- Purpose: first gear in the drive that rolls a robot's forearm.
- Datum: the motor's mounting face; distances along the shaft.
- The motor's shaft is 16 mm across and 55 mm long, with a 5 mm key and an M5 thread in its end. Its collar ends at 6 mm.
- The driven wheel has 67 teeth of module 1.5, 20° pressure angle, from 47 to 59 mm. The axes are 66 mm apart.
- A fixed reducer housing crosses the pinion's end at 66 mm; screw heads must clear it too.
- Two other gears, 72 mm across, turn on the wheel's axis between 17 and 44 mm.
- The motor is withdrawn with the pinion on, through a 70 mm hole.
- Up to 6 N m, reversing, at up to 4,790 rpm, in oil.
- Yearly need: 60.

Space at the free end decides this pinion. The wheel's teeth end 7 mm short of the reducer housing, and a retaining screw has to fit there as well.

The end face is therefore recessed, 21 mm across and 3 mm deep. A 20 mm washer sits inside it, and the head of an M5 screw ends 3.5 mm short of the housing. The recess floor lies 1 mm past the shaft's end, so the screw clamps the pinion against the collar and not the washer against the shaft.

The 66 mm centre distance gives 21 teeth, 12 mm wide like the wheel's. At 6 N m the tooth force is 6 / 0.01575 = 380 N, about 65 MPa at the root. The 26 mm hub lies below the 27.75 mm root circle, which lets the hob run out, and it passes the two other gears with 17 mm to spare.

It is turned from 16MnCr5, broached, hobbed and case-hardened, with a ground bore.

The model, in build123d:

```python
"""Roll pinion, along z. The motor's mounting face lies at z = 120, and its shaft points to +z."""

import math
from collections import namedtuple
from build123d import *

LEAD = 0.5  # lead-in chamfer
KEY_PROUD = {4: 1.5, 5: 2, 6: 2.5, 10: 3}
MOTOR_PLATE_X = 120
ROLL_WHEEL_X = 167
WHEEL_W = 12
ROLL_INPUT_X = ROLL_WHEEL_X + WHEEL_W
Motor = namedtuple("Motor", "body corner length flange flange_t pilot circle screw shaft shaft_l key")
WRIST_MOTOR = Motor(80, 24, 150, 80, 10, 70, 90, 5, 16, 45, 5)
ROLL_MOTOR = WRIST_MOTOR._replace(shaft_l=55)
MOTOR_COLLAR = 6
Pair = namedtuple("Pair", "module pinion wheel")
ROLL_GEARS = Pair(1.5, 21, 67)
BACKLASH = 0.08
END_WASHER, END_GAP = (5.3, 20, 1.5), 1  # a shaft ends this far short of its washer


def half_section(profile):
    """Half the section of a round piece, from corners (diameter, z); a third number is a chamfer or, if negative, a radius."""
    with BuildSketch() as flat:
        points = [(p[0] / 2, p[1]) for p in profile]
        add(Face(Wire.make_polygon(points)))
        for (r, z), (_, _, *edge) in zip(points, profile):
            if edge:
                corner = flat.vertices().sort_by_distance((r, z, 0))[0]
                chamfer(corner, edge[0]) if edge[0] > 0 else fillet(corner, -edge[0])
    return Plane.XZ * flat.sketch.face()


def block(x0, x1, y0, y1, z0, z1):
    return Solid.make_box(x1 - x0, y1 - y0, z1 - z0, Plane((x0, y0, z0)))


def prism(outline, z0, z1):
    return Solid.extrude(Pos(0, 0, z0) * outline, (0, 0, z1 - z0))


def keyway(bore, width, z0, z1):
    return block(0, bore / 2 + KEY_PROUD[width] + 0.3, -width / 2, width / 2, z0, z1)


def half_tooth(module, teeth, r):
    """Half the angle that a 20 degree involute tooth spans at radius r."""
    pitch_r, involute = module * teeth / 2, lambda a: math.tan(a) - a
    base_r = pitch_r * math.cos(math.radians(20))
    return (math.pi * module / 2 - BACKLASH) / (2 * pitch_r) + involute(math.radians(20)) - involute(math.acos(min(base_r / r, 1)))


def tip_d(module, teeth):
    return module * (teeth + 2)


def toothed(module, teeth):
    """The outline of a hobbed gear; a tooth stands on +x."""
    pitch_r = module * teeth / 2
    root_r, tip_r = pitch_r - 1.25 * module, pitch_r + module
    foot_r = root_r + 0.42 * module
    edge = lambda r, side, more=0: Vector(r, 0).rotate(Axis.Z, side * math.degrees(half_tooth(module, teeth, r) + more / r))
    flanks = [[edge(root_r, side, 0.2 * module), *(edge(foot_r + (tip_r - foot_r) * k / 6, side) for k in range(7))] for side in (-1, 1)]
    tooth = [Edge.make_spline(flanks[0]), Edge.make_three_point_arc(flanks[0][-1], (tip_r, 0), flanks[1][-1]), Edge.make_spline(flanks[1][::-1]),
             Edge.make_line(flanks[1][0], flanks[0][0].rotate(Axis.Z, 360 / teeth))]
    return Face(Wire([e.rotate(Axis.Z, 360 * k / teeth) for k in range(teeth) for e in tooth]))


CUT = Mode.SUBTRACT


def gear_blank(module, teeth, bore, z0, z1, hub=None):
    """A toothed disc from z0 to z1; hub is (diameter, the station where it ends)."""
    rim = [(tip_d(module, teeth), z0), (tip_d(module, teeth), z1)]
    if hub:
        d, end = hub
        rim = [*rim, (d, z1), (d, end, LEAD)] if end > z1 else [(d, end, LEAD), (d, z0), *rim]
    return [(bore, rim[0][1], LEAD), *rim, (bore, rim[-1][1], LEAD)]


Gear = namedtuple("Gear", "module teeth z0 z1 bore key profile")


def gear(module, teeth, z0, z1, bore, key=0, hub=None):
    return Gear(module, teeth, z0, z1, bore, key, gear_blank(module, teeth, bore, z0, z1, hub))


ROLL_PINION_GEAR = gear(ROLL_GEARS.module, ROLL_GEARS.pinion, ROLL_WHEEL_X, ROLL_INPUT_X, ROLL_MOTOR.shaft, ROLL_MOTOR.key, (26, MOTOR_PLATE_X + MOTOR_COLLAR))
ROLL_WASHER_X = MOTOR_PLATE_X + ROLL_MOTOR.shaft_l + END_GAP  # sunk, so that the screw's head clears the reducer
ROLL_PINION_GEAR.profile[-1:] = [(END_WASHER[1] + 1, ROLL_INPUT_X), (END_WASHER[1] + 1, ROLL_WASHER_X), (ROLL_MOTOR.shaft, ROLL_WASHER_X, LEAD)]


def hobbed(g, *cuts):
    with BuildPart() as wheel:
        under_roots = tip_d(g.module, g.teeth) - 5 * g.module
        revolve(half_section([(min(d, under_roots), *rest) for d, *rest in g.profile]))
        if g.key:
            add(keyway(g.bore, g.key, g.profile[0][1], max(p[1] for p in g.profile)), mode=CUT)
        for cut in cuts:
            add(cut, mode=CUT)
        add(prism(Face(toothed(g.module, g.teeth).outer_wire(), [Wire.make_circle(under_roots / 2)]), g.z0, g.z1))
    return wheel.part


result = hobbed(ROLL_PINION_GEAR)
```
